- Keeps two ball bearings, 20 x 42 x 12, in the wheel housing of a mobile robot.
- The housing is 70 mm in diameter. The outer bearing ends flush with its face.
- Four M5 socket screws on a 52 mm circle pass through the housing from this side into the gearmotor. Their heads are 5 mm high.
- A 26 mm spacer turns with the shaft in the middle. Only the outer bearing ring may be touched.
- The turning wheel's web is 9 mm from the housing face.
- Side load from the tyre: about 190 N.
- 300 a year, dry indoor use.

Axial room decides this part. Of the 9 mm to the wheel's web, the screw heads take 5. A 2 mm plate leaves 2 mm of running clearance.

The motor's own four screws hold it, so it is a flat ring with four 5.5 mm holes on the 52 mm circle. The 36 mm bore covers the outer bearing ring by 3 mm all round and clears the spacer by 5 mm. The outside is 68 mm, just inside the housing's edge.

190 N is little for a steel ring clamped that close to the bearing, so laser-cut S235 with zinc is enough.

CAD program (CadQuery, mm):

```python
"""Bearing retainer."""

import math
import cadquery as cq

CLEAR = {3: 3.4, 4: 4.5, 5: 5.5, 6: 6.6, 8: 9}  # ISO 273 medium


def polar(radius, degrees, centre=(0, 0)):
    return centre[0] + radius * math.cos(math.radians(degrees)), centre[1] + radius * math.sin(math.radians(degrees))


def bolt_circle(diameter, count=4, start=45, centre=(0, 0)):
    return [polar(diameter / 2, start + k * 360 / count, centre) for k in range(count)]


MOTOR_BOLTS = bolt_circle(52)
BOSS_D = 70
BOSS_BORE = 36
RETAINER_T = 2

result = (
    cq.Workplane("XY")
    .circle(BOSS_D / 2 - 1)
    .circle(BOSS_BORE / 2)
    .pushPoints(MOTOR_BOLTS)
    .circle(CLEAR[5] / 2)
    .extrude(RETAINER_T)
)
```
